One of two identical sides carrying a 1 kg satellite at 20 g. Datum: satellite centre; x outward, y rearward, z up, mm.
- Two launch-box rails, 8.5 square, 113.5 long; outer faces x 50, z ±50; 100 ±0.1 overall, edges R1.
- M2.5 beams, 5 wide, z ±43–49, rail screws z ±45.75: ends at x 36, y −39; x 41.5, y −14.5.
- Front plate: seat y −41.5; rail screws y −48. Rear plate: seat y 48; M2.5 at x 38.5, z 0, ±30.
- Side panel: seat x 42; M2 at y −39, 44.5, z ±37.5. Decks: seats z ±49; M2.5 at x 37.5, y 44.5.
- Leaf spring on x 36.5, z −10: pulls 50 N outward; M2 pair 7 apart at y 44.75, M1.6 at y −35.25.
- Rear rail ends: Ø4.5 plunger bushes, Ø2 tails 18 deep, 2.3 travel.
- Upper rail: 8.3×5.3×7 switch, y 33; M2 at y 25.
- Side ground guards: M2.5 in the rails' outer faces, x 50, y −2, z ±45.75.
- Four yearly.

The rails must agree with each other to a tenth, so both are milled with their posts from one 6061-T6 plate, and their running faces are cut in the same set-up. Hard anodising gives them a wearing surface. Only the outermost edge of each rail is drawn with its 1 mm radius; the others still need it.

At 20 g each of the satellite's four rails carries 49 N. The switch pocket leaves about 33 mm², so the stress is 1.5 MPa. The posts carry the leaf spring. Even all its 50 N on the front one, 25 mm from the end of its 70 mm span, would give 804 N mm and 67 MPa, a quarter of the alloy's yield. They can therefore be sized by their threads: the rear post is 7 x 6.5 mm, while the front one thins to 4 x 4.5 mm between its heads.

One-millimetre ledges set the beams square before their screws go in. Beam screw heads sink 3 mm into the rails, clear of the launch box. A shallow notch in the rear post and a small raised seat on the front post put both ends of the leaf spring on one plane. The plunger bores step down from the rail end, so all are cut from one side.

CAD program (CadQuery, mm):

```python
"""Side frame."""

import math
import cadquery as cq

RIGHT = (1, 0, 0)
LEFT = (-1, 0, 0)
REAR = (0, 1, 0)
UP = (0, 0, 1)
DOWN = (0, 0, -1)
BOTH = (1, -1)
M1_6, M2, M2_5 = 1.6, 2, 2.5
PITCH = {M1_6: 0.35, M2: 0.4, M2_5: 0.45}
CLEAR = {M2: 2.2, M2_5: 2.7}
SUNK_HEAD = {M2: 4.5, M2_5: 5.6}
LEAD_IN = 0.3
SINK = {d: (head - CLEAR[d]) / 2 for d, head in SUNK_HEAD.items()}  # ISO 10642
CUBE, RAIL, RAIL_LENGTH, RAIL_EDGE = 100, 8.5, 113.5, 1
HALF, RAIL_END = CUBE / 2, RAIL_LENGTH / 2
RAIL_IN, RAIL_MID = HALF - RAIL, HALF - RAIL / 2
END = 49.5
PLATE = 1.5
PANEL = 1
INSIDE, DECK = END - PLATE, HALF - PANEL
SIDE = 42  # seat of the side panels, sunk to leave room for the solar paddles that fold over them
NOTCH_R = 1.5
PANEL_SCREW_AT = (37.5, 44.5)
POST_IN, POST_Y, HEAD_Z = 35, 41.5, 35
SLIM_POST_IN, SLIM_POST_Y = 38, (-38, -33.5)
BEAM, BEAM_SEAT, LEDGE = 5, 43, 1
FRONT_BEAM_Y, CARD_BEAM_Y, PLATE_SCREW_Y, GUARD_HOLE_Y = -39, -14.5, -48, -2
BEAM_BORE, BEAM_BORE_DEPTH = 4.8, 3
SIDE_SCREW_Z, REAR_SCREW_X, REAR_SCREW_Z = 37.5, 38.5, (30, 0, -30)
BODY_CLAMP_X, PADDLE_CLAMP_X = 34.5, 65.5
HINGE_X = (BODY_CLAMP_X + PADDLE_CLAMP_X) / 2
HOOK_AT = (HINGE_X + HALF, -10)  # only the second figure is used here: the leaf spring's z
LEAF_WIDTH = 14
LEAF_TIP = 6
LEAF_SEAT = 36.5
LEAF_SCREW_PITCH = 7
LEAF_PLAY = 0.5
KEEPER_Y = -35.25
NOSE = 2
OVERTRAVEL = 0.3
FLANGE_D = 4
FLANGE = 1.5
TAIL_D = 2
TAIL_END = 18
STROKE = NOSE + OVERTRAVEL
GUIDE_D = 4.5
GUIDE = 4
GUIDE_LIP_D = 5.5
GUIDE_LIP = 1.2
SPRING_D = 2.9
SPRING_FLOOR = 15
SWITCH_POCKET_Y, SWITCH_POCKET, SWITCH_SCREW_Y = 33.5, (12, 5.5, 7), 25
CARD_FRONT = CARD_BEAM_Y + BEAM / 2


def holes(kind, d, depth, out, mouths, through=True, chamfer=0.2):
    """Like holes in one face. kind: drill, flat (flat floor), ream or tap; depth: of the full size or the thread."""
    r = d / 2
    half = [(0, 0), (r + chamfer, 0), *[(r, -chamfer)] * bool(chamfer), (r, -depth)]
    if kind == "tap" and not through:  # drilled three pitches deeper than the thread
        r -= PITCH[d] / 2
        half += [(r, -depth), (r, -depth - 3 * PITCH[d])]
    point = 0 if through or kind in ("flat", "ream") else r / math.tan(math.radians(70))
    cutter = turned([*half, (0, half[-1][1] - point)])
    return [cutter.moved(cq.Plane(mouth, normal=out).location) for mouth in mouths]


def turned(half):
    """A body turned about z from (radius, z) corners."""
    return cq.Workplane("XZ").polyline(half).close().revolve(360, (0, 0, 0), (0, 1, 0)).val()


def block_between(xs, ys, zs):
    return (
        cq.Workplane("XY")
        .box(abs(xs[1] - xs[0]), abs(ys[1] - ys[0]), abs(zs[1] - zs[0]))
        .translate((sum(xs) / 2, sum(ys) / 2, sum(zs) / 2))
    )


def on_rails(x, y):
    return [(x, y, s * RAIL_MID) for s in BOTH]


SIDE_SCREWS = [(y, s * SIDE_SCREW_Z) for y in (FRONT_BEAM_Y, PANEL_SCREW_AT[1]) for s in BOTH]
LEAF_SCREWS = [(s * LEAF_SCREW_PITCH / 2, (POST_Y + INSIDE) / 2) for s in BOTH]
PLUNGER_MOUTHS = on_rails(RAIL_MID, RAIL_END)
FRAME_HOLES = {
    "front plate screws": holes("drill", CLEAR[M2_5], RAIL, RIGHT, on_rails(HALF, PLATE_SCREW_Y), chamfer=SINK[M2_5]),
    "front beam screws": holes("drill", CLEAR[M2_5], HALF - POST_IN - LEDGE, RIGHT, on_rails(HALF, FRONT_BEAM_Y), chamfer=0),
    "card beam screws": holes("drill", CLEAR[M2_5], RAIL, RIGHT, on_rails(HALF, CARD_BEAM_Y), chamfer=0),
    "beam screw heads": holes("flat", BEAM_BORE, BEAM_BORE_DEPTH, RIGHT, on_rails(HALF, FRONT_BEAM_Y) + on_rails(HALF, CARD_BEAM_Y), False, 0),
    "side guard threads": holes("tap", M2_5, 4.5, RIGHT, on_rails(HALF, GUARD_HOLE_Y), False),
    "side panel threads": holes("tap", M2, SIDE - POST_IN, RIGHT, [(SIDE, y, z) for y, z in SIDE_SCREWS]),
    "switch thread": holes("tap", M2, 4.5, LEFT, [(RAIL_IN, SWITCH_SCREW_Y, RAIL_MID)], False),
    "tie spring threads": holes("tap", M2, SIDE - LEAF_SEAT, LEFT, [(LEAF_SEAT, y, HOOK_AT[1] + aside) for aside, y in LEAF_SCREWS]),
    "keeper thread": holes("tap", M1_6, 3.2, LEFT, [(LEAF_SEAT, KEEPER_Y, HOOK_AT[1])], False, 0.1),
    "rear plate threads": holes("tap", M2_5, INSIDE - POST_Y, REAR, [(REAR_SCREW_X, INSIDE, z) for z in REAR_SCREW_Z]),
    "plunger tails": holes("drill", TAIL_D + 0.2, TAIL_END + STROKE + 1, REAR, PLUNGER_MOUTHS, False, 0),
    "spring rooms": holes("flat", SPRING_D + 0.4, SPRING_FLOOR, REAR, PLUNGER_MOUTHS, False, 0),
    "flange rooms": holes("flat", FLANGE_D + 0.3, GUIDE + FLANGE + STROKE, REAR, PLUNGER_MOUTHS, False, 0),
    "guide lips": holes("flat", GUIDE_LIP_D + 0.2, GUIDE_LIP, REAR, PLUNGER_MOUTHS, False, 0),
    "guide seats": holes("ream", GUIDE_D, GUIDE, REAR, on_rails(RAIL_MID, RAIL_END - GUIDE_LIP), False, LEAD_IN),
    "top panel threads": holes("tap", M2_5, 5.5, UP, [(*PANEL_SCREW_AT, DECK)], False),
    "bottom panel threads": holes("tap", M2_5, 5.5, DOWN, [(*PANEL_SCREW_AT, -DECK)], False),
}

frame = (
    cq.Workplane("XZ", origin=(0, RAIL_END, 0))
    .pushPoints([(RAIL_MID, s * RAIL_MID) for s in BOTH])
    .rect(RAIL, RAIL)
    .extrude(RAIL_LENGTH)
    .edges("|Y")
    .edges(">X")
    .edges(">Z or <Z")
    .fillet(RAIL_EDGE)
)
frame = frame.union(block_between((POST_IN, SIDE), (POST_Y, INSIDE), (-DECK, DECK)))
frame = frame.union(block_between((SLIM_POST_IN, SIDE), SLIM_POST_Y, (-HEAD_Z, HEAD_Z)))
for s in BOTH:  # heads of the front post, and the ledges that set the beams square
    frame = (
        frame.union(block_between((POST_IN, SIDE), (-POST_Y, SLIM_POST_Y[1]), (s * HEAD_Z, s * BEAM_SEAT)))
        .union(block_between((POST_IN + LEDGE, SIDE), (-POST_Y, SLIM_POST_Y[1]), (s * BEAM_SEAT, s * DECK)))
        .union(block_between((RAIL_IN - LEDGE, RAIL_IN), (CARD_FRONT - BEAM, CARD_FRONT), (s * RAIL_IN, s * BEAM_SEAT)))
    )
root, tip = [[HOOK_AT[1] + s * (width / 2 + LEAF_PLAY) for s in BOTH] for width in (LEAF_WIDTH, LEAF_TIP)]  # the tie spring's seats
frame = frame.cut(block_between((POST_IN, LEAF_SEAT), (POST_Y, INSIDE), root))
frame = frame.union(block_between((LEAF_SEAT, SLIM_POST_IN), SLIM_POST_Y, tip))

switch_pocket = (
    cq.Workplane("YZ", origin=(RAIL_IN, SWITCH_POCKET_Y, RAIL_MID))
    .rect(*SWITCH_POCKET[:2])
    .extrude(SWITCH_POCKET[2])
    .edges("|X")
    .fillet(NOTCH_R)
)
frame = frame.cut(switch_pocket)

for cutters in FRAME_HOLES.values():
    for cutter in cutters:
        frame = frame.cut(cutter)

result = frame
```
